At the back of a server, one thumb screw should hold four expansion cards, or the covers of empty slots, and this part spreads its grip. The brackets' tails lie side by side on a steel ledge: 18.42 mm wide, 0.8 mm thick, at 20.32 mm pitch, reaching 10.4 mm out from the rear wall's outer face. Their edges have round notches for a 4.4 mm circle, centred half a pitch either side of each tail's middle and 7 mm from the wall. The M3 thread is in the ledge, at the middle notch. The thumb screw's head is 10 mm square, with its corners rounded to 3 mm.

Above the tails the rear wall has an opening 87 mm wide and 19.2 mm high, through which brackets are put in; it has to be closed against air leaks. The ledge reaches 19 mm out. A cable may be tugged with 50 N. Each server has two groups, so 80,000 a year.

Clamping the tails and closing the opening are two faces at a right angle, so one bent piece does both. It is 1 mm galvanised steel from a progressive die, then tumbled because fingers handle it.

The upright leg is 94 mm long and 23 mm high, and covers the opening by 3.5 mm at each end and 3.8 mm above. The other leg lies on the tails and reaches 21 mm from the wall, 2 mm past the ledge, so a finger can lift it. A 3.4 mm hole takes the screw.

A 10 mm square head can't be turned home here. Its corners swing 5.8 mm from the axis, but the bend's inside radius begins 5 mm from it, so they strike the bend about 0.4 mm before the head seats. The screw's designer is therefore asked for a round head, 9 mm across at most, which reaches 4.5 mm from the axis and clears the bend by 0.5 mm. The thread and this part's hole stay the same.

Friction alone might let a tugged card creep. Four pegs, 4 mm across, therefore drop into the outer notches; the screw occupies the middle one. They are half-sheared from the sheet and need no extra parts. At 0.6 mm high they stay within the tails' thickness, so the leg still clamps flat. Each overlaps a tail's edge by about 1 mm, and 50 N on one peg gives 50 / (0.6 × 1.05) = 79 MPa of bearing pressure, which steel takes. Two small raised pads stand on the outer face.

CAD program (OpenSCAD, mm):

```openscad
// Slot retainer. X runs up from the tails' upper faces, Y out from the wall's outer face, Z along the row from the screw.

$fn = 96;

LENGTH = 612;
T = 1;
M3_CLEAR = 3.4;
CARD_PITCH = 20.32;
THUMB_Y = 619;
PEG_D = 4;
PEG_H = 0.6;
RETAINER_PEGS = [for (i = [-2, -1, 1, 2]) [THUMB_Y - LENGTH, i * CARD_PITCH]];
RETAINER_PADS = [[15, -39], [15, 39]];
RETAINER_PAD = [3.5, 5, 0.8, 0.7];  // length, width, height, corner radius

FOOT = 23;
FLANGE = 21;
HALF_WIDTH = 47;
CORNER_R = 5;
eps = 0.01;

function arc(c, r, from, to, steps = 24) =
    [for (i = [0:steps]) let (a = from + (to - from) * i / steps) c + r * [cos(a), sin(a)]];

// Lays a drawing on the flange: its x along Y, its y along Z, its height along X
module on_flange() {
    rotate([90, 0, 90]) children();
}

// Sheet bent at an inside radius of T, with the flange's free corners rounded
module sheet() {
    bend = [2 * T, 2 * T];
    difference() {
        linear_extrude(2 * HALF_WIDTH, center = true)
            polygon(concat(
                [[FOOT, 0], [FOOT, T]],
                arc(bend, T, 270, 180),
                [[T, FLANGE], [0, FLANGE]],
                arc(bend, 2 * T, 180, 270)
            ));
        for (side = [0, 1])
            mirror([0, 0, side])
                on_flange()
                    translate([FLANGE - CORNER_R, HALF_WIDTH - CORNER_R, -eps])
                        linear_extrude(T + 2 * eps)
                            difference() {
                                square(CORNER_R + eps);
                                circle(CORNER_R);
                            }
    }
}

// Embossed pads; the sizes are those of their tops
module pads() {
    length = RETAINER_PAD[0];
    width = RETAINER_PAD[1];
    h = RETAINER_PAD[2];
    r = RETAINER_PAD[3];
    on_flange()
        for (p = RETAINER_PADS)
            translate(p)
                hull()
                    for (x = [-1, 1], y = [-1, 1])
                        translate([x * (length / 2 - r), y * (width / 2 - r), 0]) {
                            cylinder(h = h, r1 = r + h, r2 = r);
                            translate([0, 0, -eps]) cylinder(h = 2 * eps, r1 = r + h, r2 = r + h - eps);
                        }
}

module hole() {
    on_flange()
        translate([THUMB_Y - LENGTH, 0, -eps])
            cylinder(h = T + 2 * eps, d = M3_CLEAR);
}

// half-sheared pegs in the covers' notches
module pegs() {
    on_flange()
        for (p = RETAINER_PEGS)
            translate([p[0], p[1], -PEG_H])
                cylinder(h = PEG_H + eps, d = PEG_D);
}

module retainer() {
    difference() {
        union() {
            sheet();
            translate([T, 0, 0]) pads();
            pegs();
        }
        pads();
        hole();
        translate([T, 0, 0]) pegs();
    }
}

retainer();
```
